The first segment of a prosthetic thumb must stand like a post while the index finger pinches against it. From its root pivot, the end pivot is 34 mm along; the back lies 7.5 mm above both, and the thumb is 20 mm wide at the root and 19 mm at the end. Both joints close from 0 to 30°. At the root, the palm offers a 7 mm wide stop, square to the straight thumb; at the end, the tip's face leans back 30°. Rubber dumb-bells join the pieces: heads of 4.6 mm at 18 mm centres, 8 mm wide, at the root, and 4 mm at 13.6 mm, 6 mm wide, at the end. A 1 mm cord passes 8 and 7 mm from the pivots on the palm side, with 44 N in a pinch and 75 N at most. The pinch presses with 5 N, 50 mm from the root. Thirty a year.

To stand as a post, the thumb must stay on its stops. The cord closes the root with 44 x 8 = 350 N mm, and the pinch opens it with 5 x 50 = 250 N mm, so it does.

The root face leans back 30° and lands flat on the palm's stop. At the other end I keep a 7 mm wide nose in the middle of the wedge, square to the segment, for the tip's leaning face to land on. Near the back the faces almost touch when straight, which stops the thumb bending backward.

Each link has a keyhole open at one side, with a 0.3 mm lip to keep it in. The keyholes lean 2° toward the back, so the rubber presses the thumb straight. The cord has a 2 mm bore.

It is PLA at half infill, printed upright on supports, so that no layer steps cross the visible back. The palm side is cut flat.

CAD program (build123d, mm):

```python
"""Thumb base."""

import functools
import math
from collections import namedtuple
from build123d import *

GLUE = 0.2  # bond line, and the play of pieces that are pushed together
PLAY = 0.3  # printed pieces that slide or turn
FAR = 120  # reach of cutting tools
Digit = namedtuple("Digit", "root yaw dip roll lengths bends shut limits wedges widths back levers")
FIST = (65, 85, 50)
DIGITS = {
    "Thumb": Digit((-49, 40, -23.5), 52, 64, 130, (34, 32), (17, 6), (30, 30), (30, 30), (60, 60), (20, 19), 7.5, (8, 7)),
    "Index": Digit((-80, 27, 7), -11, -6, -8, (32, 23, 22), (28, 10, 14), (45, 19, 45), (45, 85, 45), (65, 85, 45), (18, 16.5, 15), 5.8, (9, 5.6, 6)),
    "Middle": Digit((-80, 5.5, 8), -11, 0, -8, (33, 27, 25), (8, 29, 20), FIST, FIST, FIST, (17.5, 17, 15), 5.8, (9, 5.6, 5.5)),
    "Ring": Digit((-81, -14.7, 6), -10, 0, -8, (33, 25, 24), (24, 28, 15), FIST, FIST, FIST, (16, 15.5, 14.5), 5.8, (8, 5.6, 5.5)),
    "Little": Digit((-77, -34.3, 3), -11, 0, -8, (23, 19, 21), (21, 13, 11), FIST, FIST, FIST, (14.5, 14, 13.5), 5.8, (6.5, 5.6, 5)),
}
STOP_W, STOP_TOP, FACE_GAP = 7, 3.5, 0.1  # where a limit is less than the wedge, a nose in the middle of the wedge is the stop
FINGER_FULL = 2.3
SOLE = 0.5
TONGUE_Z = 2
TONGUE_BACK = 4.5
NAIL_DEPTH = 0.7
DIMPLE_X, DIMPLE, DIMPLE_DEPTH = -1, (2.5, 3.5), 0.5  # on each tongue
Link = namedtuple("Link", "web head span width free")  # dumb-bell of 85 Shore A, cut from rubber since no printer takes TPU
ROOT_LINK, JOINT_LINK = Link(3, 4.6, 18, 8, 10.5), Link(2.6, 4, 13.6, 6, 8.4)
BIAS = 2  # each keyhole leans so far toward the back: the links press the digits straight, and the cords hold them as they rest
LIP, LIP_RAMP, SIDE_WAY = 0.3, 2, 14  # a link slides in from the side, over this lip in the way of each head
PADDED = ("Thumb", "Index", "Middle")
DOME = 0.47  # length of a tip's round end, in widths
PAD_T = 1.5
PAD_L = 9.5
PAD_WRAP = 200
PAD_SHORT = 3.5
PAD_R = 6.5
THUMB_R = 7.5
THUMB_PAD_FLAT = 4
THUMB_PAD_WRAP = 165
CORD_BORE = 2
KNOT_D = 3.5
KNOT_DEPTH = 5.5
THUMB_KNOT = 18


def half_oval(x, mid, high, z0, z1, full):
    """Half a section across X, from z1 over mid + high to z0."""
    steps, points = 12, []
    for k in range(steps + 1):
        c, s = math.cos(k * math.pi / steps), math.sin(k * math.pi / steps)
        r = (abs(c) ** full + abs(s) ** full) ** (-1 / full)
        points.append(Vector(x, mid + high * r * s, (z0 + z1) / 2 + (z1 - z0) / 2 * r * c))
    ways = [Vector(0, way * high * math.pi / steps, 0) for way in (1, -1)]
    return Edge.make_spline(points, ways, parameters=list(range(steps + 1)), scale=False)


def oval(x, y0, y1, z0, z1, full, mid=None):
    mid = (y0 + y1) / 2 if mid is None else mid
    return Wire([half_oval(x, mid, y - mid, z0, z1, full) for y in (y1, y0)])


def outline(points, plane=Plane.XY, corner=0, grow=0):
    """A sketch of straight edges."""
    with BuildSketch(plane) as sketch:
        Polygon(*points, align=None)
        if grow:
            offset(amount=grow, kind=Kind.INTERSECTION)
        if corner:
            fillet(sketch.vertices(), corner)
    return sketch.sketch


def extrude_along(sketch, way):
    return Solid.extrude(sketch.face(), way)


def rod(a, b, d, past=0):
    """A round bar from a to b, and past both."""
    way = Vector(b) - Vector(a)
    return Solid.make_cylinder(d / 2, way.length + 2 * past, Plane(Vector(a) - way.normalized() * past, z_dir=way))


def link_of(name, k):
    """The index's middle joint has the stiffer link of a knuckle, so that the knuckle leads and the pads meet square."""
    return ROOT_LINK if k == 0 or (name, k) == ("Index", 1) else JOINT_LINK


def face_lean(digit, k, side):
    """How far the face that holds the cord's bore leans back from joint k: on the nearer piece (side 1), or on the farther (-1)."""
    return math.radians(digit.limits[k] - digit.wedges[k] / 2 if side > 0 else digit.wedges[k] / 2)


def cord_mouth(digit, k, side):
    """Where the cord leaves that face, from the pivot. Both mouths meet when the joint is on its stop."""
    lean = face_lean(digit, k, side)
    return Vector(side * math.sin(lean), 0, -math.cos(lean)) * digit.levers[k]


def link_sketch(link):
    with BuildSketch(Plane.XZ) as sketch:
        Rectangle(link.span, link.web)
        with GridLocations(link.span, 1, 2, 1):
            Circle(link.head / 2)
    return sketch.sketch


@functools.cache
def link_pocket(link, open_side=True):
    """The keyhole that holds a link, with a mouth that flares for its web to bend. It is open toward -Y, where the link slides in."""
    half = link.width / 2 + GLUE
    with BuildPart() as pocket:
        with BuildSketch(Plane.XZ):
            add(Plane.XZ.to_local_coords(link_sketch(link)))
            Ellipse(link.free / math.sqrt(3), link.web)
        extrude(amount=half, both=True)
        if open_side:
            with BuildSketch(Plane.XZ.offset(half)):
                Rectangle(link.span, link.web)
            extrude(amount=SIDE_WAY)
            for end in (-1, 1):
                x, r = end * link.span / 2, link.head / 2
                with BuildSketch():
                    Polygon((x, -half), (x + r - LIP, -half), (x + r + 0.1, -half - LIP_RAMP), (x + r + 0.1, -half - SIDE_WAY),
                            (x, -half - SIDE_WAY), align=None)
                revolve(axis=Axis((x, 0, 0), (0, 1, 0)))
    return pocket.part


def stop_nose(digit, k):
    """What the nearer piece keeps in the middle of a wedge that is wider than the joint's limit."""
    reach, lean = 25, math.tan(face_lean(digit, k, 1))
    points = [(FACE_GAP + STOP_TOP * lean, -STOP_TOP), (FACE_GAP + reach * lean, -reach), (reach, -reach), (reach, -STOP_TOP)]
    return extrude_along(outline(points, Plane.XZ.offset(-STOP_W / 2)), Vector(0, -STOP_W, 0))


def joint_gap(digit, k, side, flare=0.7):
    """What joint k takes from the piece on that side: the backs meet when straight, the fronts at the limit."""
    reach, land = 50, digit.back - 1.8
    lean = math.tan(math.radians(digit.wedges[k] / 2))
    points = [(0, land), (0, 1.5), (0.5, 0.8), (0.5, -0.5 / lean), (reach * lean, -reach), (-reach, -reach), (-reach, reach),
              (flare * (reach - land), reach)]
    gap = extrude_along(outline([(side * (x + FACE_GAP), z) for x, z in points], Plane.XZ.offset(-FAR / 2)), Vector(0, -FAR, 0))
    return gap - stop_nose(digit, k) if side > 0 and digit.limits[k] < digit.wedges[k] else gap


def knot_back(name):
    return THUMB_KNOT if name == "Thumb" else KNOT_DEPTH - KNOT_D / 2


def cord_run(name, k):
    """Both ends of the cord's bore through segment k: from joint to joint, or from the last joint to the knot."""
    digit = DIGITS[name]
    start, length = cord_mouth(digit, k, -1), digit.lengths[k]
    if k == len(digit.lengths) - 1:
        return start, Vector(knot_back(name) - length, 0, start.Z)
    return start, cord_mouth(digit, k + 1, 1) - Vector(length, 0, 0)


def pad_frame(name):
    """Where a pad lies on its tip: on the axis that it is wrapped round."""
    digit = DIGITS[name]
    r = digit.widths[-1] / 2
    return Pos((r if name == "Thumb" else PAD_SHORT) - digit.lengths[-1], 0, digit.back - r)


def pad_seat(name):
    """What a tip gives up for its pad, whose edges lie behind the step that is left."""
    deep = 2 * PAD_T
    with BuildPart() as seat:
        if name == "Thumb":
            with BuildSketch(Plane.XZ):
                with BuildLine():
                    Line((THUMB_PAD_FLAT + PLAY, -THUMB_R - deep / 2), (0, -THUMB_R - deep / 2))
                    CenterArc((0, 0), THUMB_R + deep / 2, -90, -THUMB_PAD_WRAP - 2)
                trace(line_width=deep)
            extrude(amount=FAR, both=True)
        else:
            with BuildSketch():
                with Locations((PAD_L + PLAY, PAD_R)):
                    Rectangle(FAR, deep, align=(Align.MAX, Align.MIN))
            add(revolve(axis=Axis.X, revolution_arc=PAD_WRAP + 4, mode=Mode.PRIVATE).rotate(Axis.X, 268 - PAD_WRAP / 2))
    return seat.part


name = "Thumb"
k = 0

digit = DIGITS[name]
length, width, back, last = digit.lengths[k], digit.widths[k], digit.back, k == len(digit.lengths) - 1
knuckle, (inlet, outlet) = k == 0 and name != "Thumb", cord_run(name, k)
with BuildPart() as segment:
    if last:
        r, dome = width / 2, (0.5 if name == "Thumb" else DOME) * width
        with BuildSketch(Plane.XZ.shift_origin((0, 0, back - r))):
            with Locations((dome - length, 0)):
                Ellipse(dome, r)
                Rectangle(length, 2 * r, align=(Align.MIN, Align.CENTER))
            Rectangle(FAR, FAR, align=(Align.CENTER, Align.MAX), mode=Mode.SUBTRACT)
        tip = revolve(axis=Axis((0, 0, back - r), (1, 0, 0)))
        with BuildSketch(Plane.XY.offset(back - r)):  # nail
            with Locations((2.5 + 0.33 * width - length, 0)):
                RectangleRounded(0.66 * width, 0.6 * width, 0.26 * width)
        add(extrude(amount=width, mode=Mode.PRIVATE) - tip.moved(Pos(NAIL_DEPTH / 2, 0, -NAIL_DEPTH)), mode=Mode.SUBTRACT)
        mouth = Vector(0, 0, -width) if name == "Thumb" else Vector(-width, 0, 0)
        add(rod(outlet, outlet + mouth, KNOT_D, past=KNOT_D / 2), mode=Mode.SUBTRACT)  # the knot's pocket
        if name in PADDED:
            add(pad_frame(name) * pad_seat(name), mode=Mode.SUBTRACT)
        sole = back - width + SOLE
    else:
        end = digit.widths[k + 1]
        swell = (width - 4.5, width - 1.5, width, width - 0.3, end, end - 0.3) if knuckle else \
            (width - 1, width, width, (width + end) / 2, end + 0.3, end - 0.5)
        stations = [6 - (length + 10) * i / 5 for i in range(6)]
        skin = loft([Face(oval(x, -w / 2, w / 2, back - max(w, end), back + min(w - end, 0) / 4, FINGER_FULL)) for x, w in zip(stations, swell)])
        tip_end = Pos(-length, 0, 0)
        add(tip_end * joint_gap(digit, k + 1, 1), mode=Mode.SUBTRACT)
        add(tip_end * Rot(0, BIAS, 0) * link_pocket(link_of(name, k + 1)), mode=Mode.SUBTRACT)
        sole = back - end + SOLE
    if knuckle:  # a round tongue covers the link
        lean, r = math.tan(face_lean(digit, 0, -1)), width / 2 - 1
        with BuildSketch(Plane.XZ):
            Polygon((-0.5, TONGUE_Z), (-0.5, -0.5 / lean), (-25 * lean, -25), (25, -25), (25, TONGUE_Z), align=None)
        extrude(amount=FAR, both=True, mode=Mode.SUBTRACT)
        with BuildSketch():
            Rectangle(FAR, FAR, align=(Align.MIN, Align.CENTER))
            with Locations((TONGUE_BACK - r, 0)):
                Circle(r, mode=Mode.SUBTRACT)
        extrude(amount=FAR, mode=Mode.SUBTRACT)
        with BuildSketch(Plane.XY.offset(TONGUE_Z)):
            with Locations((DIMPLE_X, 0)):
                Ellipse(*DIMPLE)
        add(extrude(amount=back, mode=Mode.PRIVATE) - skin.moved(Pos(0, 0, -DIMPLE_DEPTH)), mode=Mode.SUBTRACT)
    else:
        add(joint_gap(digit, k, -1), mode=Mode.SUBTRACT)
    add(Rot(0, -BIAS, 0) * link_pocket(link_of(name, k)), mode=Mode.SUBTRACT)
    add(rod(inlet, outlet, CORD_BORE, past=CORD_BORE), mode=Mode.SUBTRACT)
    split(bisect_by=Plane.XY.offset(sole), keep=Keep.TOP)  # flat on the palm side

result = segment.part
```
